Two of these, front and rear, tie a malt mill's end plates together and carry its hopper, so 6,000 are needed a year. The datum is the plane of the plates' tops at the mill's middle. The plates are 12.7 mm thick, 88.9 wide and 90 high, centred 82.75 mm to either side. Their top corners, front and rear, have 2 mm chamfers. Each takes an M6 screw 35 mm out on top and another in its edge, 56.1 mm down. Rollers between them have only 0.5 mm of end float. The hopper's side panel leans out 28.5° from upright on a plane that crosses the datum 12.5 mm from the middle. M4 screws hold it 14.5 mm up the slope at the centre and 30 mm up at 51 mm to either side. Above 39 mm up the slope, end panels occupy the same plane; from 69.5 mm out, their edges slant down and outward. Expect about 27 N of malt on each, and a 100 N knock 232 mm up.

One folded sheet can do both jobs: a skirt down the plates' edges, a ledge across their tops and a sloping flange for the panel. I laser cut it from 5052-H32, which folds without cracking, and make it 2 mm thick because a knock at the rim bends the ledge.

The skirt and ledge square the plates, so their holes matter. They are slots, 6.2 mm along the rollers and 7 across the bend. The narrow way lets the plates' spacing err by 0.2 mm with full 6 mm screws and by 0.4 mm with the thinnest that the thread's tolerance allows, 5.79 mm, inside the 0.5 mm float. The long way absorbs folding error.

The skirt is 89.5 mm deep and stops 0.5 mm above the plates' feet, so it never lifts them off the board. The flange rises 38 mm up the slope. Its ends slant in from the full 178.2 mm width to 138 mm at the top, clear of the end panels. Both bends have a 2 mm inside radius, and the M4 holes are 4.5 mm.

CAD program (OpenSCAD, mm):

```openscad
// Cover. Skirt, ledge and sloping flange, as at the front; the ledge lies on the plates at z = 0.

$fn = 96;
eps = 0.01;

PLATE_W = 88.9;
PLATE_T = 12.7;
PLATE_H = 90;
BOLT_X = 165.5 / 2;
BOLT_Y = 35;  // top bolts, far enough in that the covers' holes stay clear of their bends
OUTSIDE_X = BOLT_X + PLATE_T / 2;
ROLLER_D = 37;
UPPER_GAP = 1.6;
LEAST_GAP = 0.1;  // the lower gap runs from 0.1 to 1.7
OFFSET = 0.8;
IDLER_GAP = 1;
UPPER_Y = (ROLLER_D + UPPER_GAP) / 2;
UPPER_Z = 67;
// from the upper rollers' axes to the axis on which the lower roller is adjusted; the edge screws are level with it
DRIVE_REACH = ROLLER_D + LEAST_GAP + OFFSET;
IDLER_REACH = ROLLER_D + IDLER_GAP + OFFSET;
LOWER_Y = (pow(DRIVE_REACH, 2) - pow(IDLER_REACH, 2)) / (4 * UPPER_Y);  // that axis lies a little to the front of the middle
LOWER_Z = UPPER_Z - sqrt(pow(DRIVE_REACH, 2) - pow(UPPER_Y + LOWER_Y, 2));
COVER_T = 2;
COVER_R = COVER_T;
COVER_SLOT = [6.2, 7];  // close on the bolts along the rollers, so that the covers space and square the plates; long across the bend
SIDE_LEAN = 28.5;
THROAT_Y = 12.5;
SKIRT_H = 89.5;
FLANGE_X = 69;
FLANGE_H = 38;  // heights on a wall are measured up its slope
SCREW_CLEAR = 4.5;
FLANGE_SCREWS = [[-51, 30], [0, 14.5], [51, 30]];

FLANGE_ROOT = (COVER_R + COVER_T) / tan((90 - SIDE_LEAN) / 2);

skirt = -PLATE_W / 2;
tips = [for (z = [0, COVER_T])
    [-THROAT_Y - FLANGE_H * sin(SIDE_LEAN) - z * cos(SIDE_LEAN),
     FLANGE_H * cos(SIDE_LEAN) - z * sin(SIDE_LEAN)]];

// centres of the bends, in y and z
skirt_bend = [skirt + COVER_R, -COVER_R];
flange_bend = [-THROAT_Y - FLANGE_ROOT, COVER_R + COVER_T];

function arc(centre, r, from, to) =
    let (n = ceil(abs(to - from) * $fn / 360))
    [for (i = [0:n])
        let (a = from + (to - from) * i / n)
        centre + r * [cos(a), sin(a)]];

// A hopper wall: x runs along it, y up its slope, z outward.
module on_side() {
    translate([0, -THROAT_Y, 0])
        rotate([90 + SIDE_LEAN, 0, 0])
            children();
}

// Cuts a 2D shape through the sheet that lies on z = 0.
module through_sheet() {
    translate([0, 0, -eps])
        linear_extrude(COVER_T + 2 * eps)
            children();
}

module bent_sheet() {
    rotate([90, 0, 90])
        linear_extrude(2 * OUTSIDE_X, center = true)
            polygon(concat(
                [[skirt, -SKIRT_H]],
                arc(skirt_bend, COVER_R, 180, 90),
                arc(flange_bend, COVER_R + COVER_T, -90, SIDE_LEAN),
                tips,
                arc(flange_bend, COVER_R, SIDE_LEAN, -90),
                arc(skirt_bend, COVER_R + COVER_T, 90, 180),
                [[skirt - COVER_T, -SKIRT_H]]
            ));
}

module corner() {
    root = [OUTSIDE_X, FLANGE_ROOT];
    tip = [FLANGE_X, FLANGE_H];
    // the sloping end, run on a little past both edges of the flange
    low = root - eps * (tip - root);
    high = tip + eps * (tip - root);
    polygon([low, [low[0], high[1]], high]);
}

module slots(y) {
    for (x = [-BOLT_X, BOLT_X])
        translate([x, y])
            hull()
                for (side = [-1, 1])
                    translate([0, side * (COVER_SLOT[1] - COVER_SLOT[0]) / 2])
                        circle(d = COVER_SLOT[0]);
}

module cover() {
    difference() {
        bent_sheet();

        // flange: sloping ends and screw holes
        on_side() through_sheet() {
            corner();
            mirror([1, 0]) corner();
            for (p = FLANGE_SCREWS)
                translate(p) circle(d = SCREW_CLEAR);
        }

        // bolt slots in the ledge and the skirt
        through_sheet() slots(-BOLT_Y);
        translate([0, skirt, 0])
            rotate([90, 0, 0])
                through_sheet() slots(LOWER_Z - PLATE_H);
    }
}

cover();
```
